Cameras of up to 7 kg hang from this part, which rests on soft mounts in a narrow gap under a drone's belly. From its centre, four mounts 18 mm across, with M4 sockets 5 mm deep, support it from below at (±31, ±36); four threaded posts, 8 mm across, hang from it at (±20, ±54), and two rubber stops 12 mm across must meet it at (±31, 0) when it sinks. The side walls stand at x ±43, a fitting begins at y 71, and the belly is 7 mm above the mounts; the load is 80 N in flight and about 500 N in a hard landing, outdoors near the sea, for 120 drones a year.

With 7 mm between mounts and belly, the plate has to be thin and flat on top. It is 4 mm thick, which leaves 3 mm to bounce in, and all eight screws are countersunk flush.

The countersinks also set the thickness. They are 9 mm across and 2.25 mm deep, so 1.75 mm of metal stays under each. That is strong enough: in a hard landing a post takes 125 N, 21 mm from its mount, and these 2.6 N m give about 90 MPa across a countersunk hole. The stops bend the plate more, as they hold it at mid-length, 54 mm from the posts: if they take the whole load, 6.8 N m give about 140 MPa in the 18 mm wide sides. 6061-T6 yields at about 240 MPa.

The outline is 78 x 124 mm. That leaves 4 mm to each side wall, so the plate can sway, and puts metal over both stops. A 42 x 84 mm window removes the middle, where nothing is fixed, and leaves a frame 18 to 20 mm wide.

Laser cutting makes outline and window from 6061 plate in one pass; the holes are then drilled and countersunk in a jig. Anodising keeps off salt.

The model, in FreeCAD:

```python
"""Payload plate."""

import FreeCAD as App
import Part
from FreeCAD import Vector

M4_CLEAR = 4.5
DAMPER_X = 31
DAMPER_Y = 36
PAYLOAD_PLATE, PAYLOAD_T, PAYLOAD_HOLES, PAYLOAD_WINDOW = (78, 124), 4, (40, 108), (42, 84)
SUNK_D = 9
DAMPERS = [(x, y) for x in (-DAMPER_X, DAMPER_X) for y in (-DAMPER_Y, DAMPER_Y)]
PAYLOAD_POSTS = [(x * PAYLOAD_HOLES[0] / 2, y * PAYLOAD_HOLES[1] / 2) for x in (-1, 1) for y in (-1, 1)]


def rounded_box(width, length, height, radius):
    box = Part.makeBox(width, length, height, Vector(-width / 2, -length / 2, 0))
    return box.makeFillet(radius, [e for e in box.Edges if e.BoundBox.ZLength > height / 2])


plate = rounded_box(*PAYLOAD_PLATE, PAYLOAD_T, 7)
plate = plate.cut(rounded_box(*PAYLOAD_WINDOW, PAYLOAD_T, 8))

for x, y in DAMPERS + PAYLOAD_POSTS:
    hole = Part.makeCylinder(M4_CLEAR / 2, PAYLOAD_T + 1, Vector(x, y, -1))
    # 90 degree countersink: as deep to its tip as its radius
    sink = Part.makeCone(0, SUNK_D / 2, SUNK_D / 2, Vector(x, y, PAYLOAD_T - SUNK_D / 2))
    plate = plate.cut(hole.fuse(sink))

result = plate.removeSplitter()
Part.show(result)
```
